A servo's motor drives this wheel in the first and fastest of its reductions.

1. Driver: brass pinion, 9 teeth, module 0.3, 20 degrees, profile shift +0.45, at 9.25 mm centres. It turns at 21,000 rpm and gives 13 mN m at stall.
2. Reduction: 52:9.
3. The wheel sits on the end of a hardened steel pinion and turns it. That end has 11 teeth, module 0.3, shift +0.45, turned down to 3.6 mm across over a length of 1.0 mm, up to a shoulder.
4. Room: a fixed post comes within 8.26 mm of the axis. Between the housing's face and the next wheel there is 1.95 mm, and the gears float 0.2 mm.
5. It runs greased. Low mass is wanted.
6. Quantity: 100,000 a year.

The tooth force is small: 13 mN m / 1.35 mm = 9.6 N. Aluminium 7075 carries that on a face 1 mm wide and weighs about a third of brass. Bare aluminium would wear at 3,600 rpm, so the wheel is hard anodised to 25 µm.

The wheel has 52 teeth of module 0.3. With a shift of -0.1 and an addendum of 0.9 its tips reach 8.04 mm, which clears the post by 0.22 mm. The teeth are thinned by 0.07 mm because the coating grows on both flanks.

The hole is broached to the pinion's tooth form, so torque passes through teeth and not by friction alone. It is 0.03 mm tight on tips and flanks, and the aluminium yields to the steel. For that the hole is plugged while the wheel is anodised and stays bare: a coat there would make the fit about 0.025 mm tighter, and it would crack, not yield. A cone at the mouth leads the stub in. The blank is turned and the teeth are hobbed.

The model, in CadQuery:

```python
"""First wheel."""

import math
import cadquery as cq


class Gear:
    """Involute spur teeth."""

    def __init__(self, module, teeth, shift=0, addendum=1, pressure=20, backlash=0.02):
        self.module = module
        self.teeth = teeth
        self.shift = shift
        self.addendum = addendum
        self.pressure = pressure
        self.backlash = backlash

    @property
    def pitch_r(self):
        return self.module * self.teeth / 2

    @property
    def tip_r(self):
        return self.pitch_r + self.module * (self.addendum + self.shift)

    @property
    def root_r(self):
        return self.pitch_r - self.module * (1.25 - self.shift)


FIRST_WHEEL = Gear(0.3, 52, -0.1, addendum=0.9, backlash=0.07)  # leaves room for the hard anodising on its flanks
FIRST_PINION = Gear(0.3, 11, 0.45, addendum=0.9)
FIRST_W = 1
FIRST_STUB_D = 3.6
STUB_ROOT_GAP = 0.08
STUB_LEAD_IN = 0.15
STUB_PRESS = 0.03


def toothed(gear, tip_r=None, root_r=None):
    """The outline of a gear, with a tooth on +x."""
    tip_r, root_r = tip_r or gear.tip_r, root_r or gear.root_r
    pressure = math.radians(gear.pressure)
    base_r = gear.pitch_r * math.cos(pressure)
    thick = gear.module * (math.pi / 2 + 2 * gear.shift * math.tan(pressure)) - gear.backlash

    def half_angle(r):
        roll = math.acos(min(base_r / r, 1))
        return thick / (2 * gear.pitch_r) + math.tan(pressure) - pressure - math.tan(roll) + roll

    def at(r, angle):
        return r * math.cos(angle), r * math.sin(angle)

    pitch, middle_r = 2 * math.pi / gear.teeth, (root_r + tip_r) / 2
    outline = cq.Workplane("XY").moveTo(*at(root_r, -half_angle(root_r)))
    for middle in (k * pitch for k in range(gear.teeth)):
        outline = (
            outline
            .threePointArc(at(middle_r, middle - half_angle(middle_r)), at(tip_r, middle - half_angle(tip_r)))
            .threePointArc(at(tip_r, middle), at(tip_r, middle + half_angle(tip_r)))
            .threePointArc(at(middle_r, middle + half_angle(middle_r)), at(root_r, middle + half_angle(root_r)))
            .threePointArc(at(root_r, middle + pitch / 2), at(root_r, middle + pitch - half_angle(root_r)))
        )
    return outline.close()


def socket(pinion, stub_d, tip_press, flank_press, root_gap):
    """Teeth, outer and inner radius of the hole that takes a pinion's stubs."""
    teeth = Gear(
        pinion.module,
        pinion.teeth,
        pinion.shift,
        addendum=pinion.addendum,
        pressure=pinion.pressure,
        backlash=pinion.backlash + flank_press,
    )
    return teeth, (stub_d - tip_press) / 2, pinion.root_r + root_gap


FIRST_SOCKET = socket(FIRST_PINION, FIRST_STUB_D, STUB_PRESS, STUB_PRESS, STUB_ROOT_GAP)
gear = FIRST_WHEEL
width = FIRST_W
hole = FIRST_SOCKET
mouth_r = hole[2] + STUB_LEAD_IN

mouth = cq.Workplane(obj=cq.Solid.makeCone(0, mouth_r, mouth_r, pnt=cq.Vector(0, 0, FIRST_W - mouth_r)))

result = (
    toothed(gear).extrude(width)
    .cut(toothed(*hole).extrude(width))
    .cut(mouth)
)
```
